- Lower end plate of a telescopic leg: it stands on a universal joint and carries an air cylinder and a position sensor side by side.
- Datum: the joint's axis. Cylinder and sensor stand 30 mm either side of it, on the upper face.
- Each of the two has a round pilot, 13.9 mm across and 2 long, tapped M8. Their bodies are 28 and 36 mm across.
- The joint's hub, below, is 24 mm across with flats 22 apart, parallel to the line of the two units. Its M12 thread is 11.5 mm deep.
- The cylinder pushes 188 N or pulls 158 N, so up to 5.6 N m bends the plate over the joint.
- The plate swings close above the machine's base.
- Twelve needed each year, for indoor use.

All three neighbours screw on square to one plane, so a flat plate is enough. I mill it from 6061-T6 bar, 12 mm thick, with round ends: 60 mm between centres and 25 wide, just wider than the hub.

The hub sinks 3 mm into a seat with flats, which centres it and keeps it from turning as its screw is tightened. An M12 cap screw goes in from above, where its 18 mm head fits between the two units. Cylinder and sensor sit in 14 mm seats, 2.5 deep, so that their pilots don't touch bottom; M8 screws come from below through 9 mm holes.

The weakest section is at the middle, where the M12 hole and the seat leave 11.5 × 9 mm. There 5.6 N m gives 36 MPa, which the alloy bears easily.

CAD program (build123d, mm):

```python
"""Foot plate."""

from build123d import *

LEAD_IN = 0.5  # chamfer on pilots, seats and bores
CLEARANCE = {3: 3.4, 6: 6.6, 8: 9, 12: 13.5}
YOKE_D = 24
YOKE_FLATS = 22
HUB_SEAT_DEPTH = 3  # each hub sinks into a seat with two flats, which centres and clocks it
HUB_SEAT_PLAY = 0.15
HUB_SEAT_CORNER_R = 2.1
AXIS_OFFSET = 30  # cylinder inward, potentiometer outward
FOOT_W = 25
FOOT_T = 12
FOOT_PILOT_D = 14  # seats for the pilots of cylinder and potentiometer
PILOT_L = 2  # of cylinder and potentiometer
PILOT_ROOM = 0.5  # under each pilot
SIDES = (-1, 1)


def half_section(*points):
    """A closed outline of (radius, z) points, to revolve about z."""
    with BuildSketch(Plane.XZ) as section:
        Polygon(*points, align=None)
    return section.sketch


def seat_section(d, depth):
    """A flat-bottomed seat with its lead-in, down from z = 0."""
    return half_section((0, 0), (d / 2 + LEAD_IN, 0), (d / 2, -LEAD_IN), (d / 2, -depth), (0, -depth))


def foot_outline():
    with BuildSketch() as outline:
        SlotCenterToCenter(2 * AXIS_OFFSET, FOOT_W)
    return outline.sketch


def hub_seat_outline():
    """Takes the hub of a universal joint; its flats face along x."""
    with BuildSketch() as outline:
        Circle((YOKE_D + HUB_SEAT_PLAY) / 2)
        Rectangle(YOKE_FLATS + HUB_SEAT_PLAY, 2 * YOKE_D, mode=Mode.INTERSECT)
        fillet(outline.vertices(), HUB_SEAT_CORNER_R)
    return outline.sketch


hub_seat, ends = hub_seat_outline(), [(side * AXIS_OFFSET, 0, FOOT_T) for side in SIDES]
with BuildPart() as plate:
    extrude(foot_outline(), amount=FOOT_T)
    with BuildSketch():
        add(hub_seat, rotation=90)
    extrude(amount=HUB_SEAT_DEPTH, mode=Mode.SUBTRACT)
    chamfer(plate.faces().sort_by(Axis.Z)[0].inner_wires().edges(), LEAD_IN)
    with Locations((0, 0, FOOT_T)):
        CounterSinkHole(CLEARANCE[12] / 2, CLEARANCE[12] / 2 + LEAD_IN, counter_sink_angle=90)
    pilot_seat = revolve(seat_section(FOOT_PILOT_D, PILOT_L + PILOT_ROOM), Axis.Z, mode=Mode.PRIVATE)
    with Locations(*ends):
        add(pilot_seat, mode=Mode.SUBTRACT)
        Hole(CLEARANCE[8] / 2)

result = plate.part
```
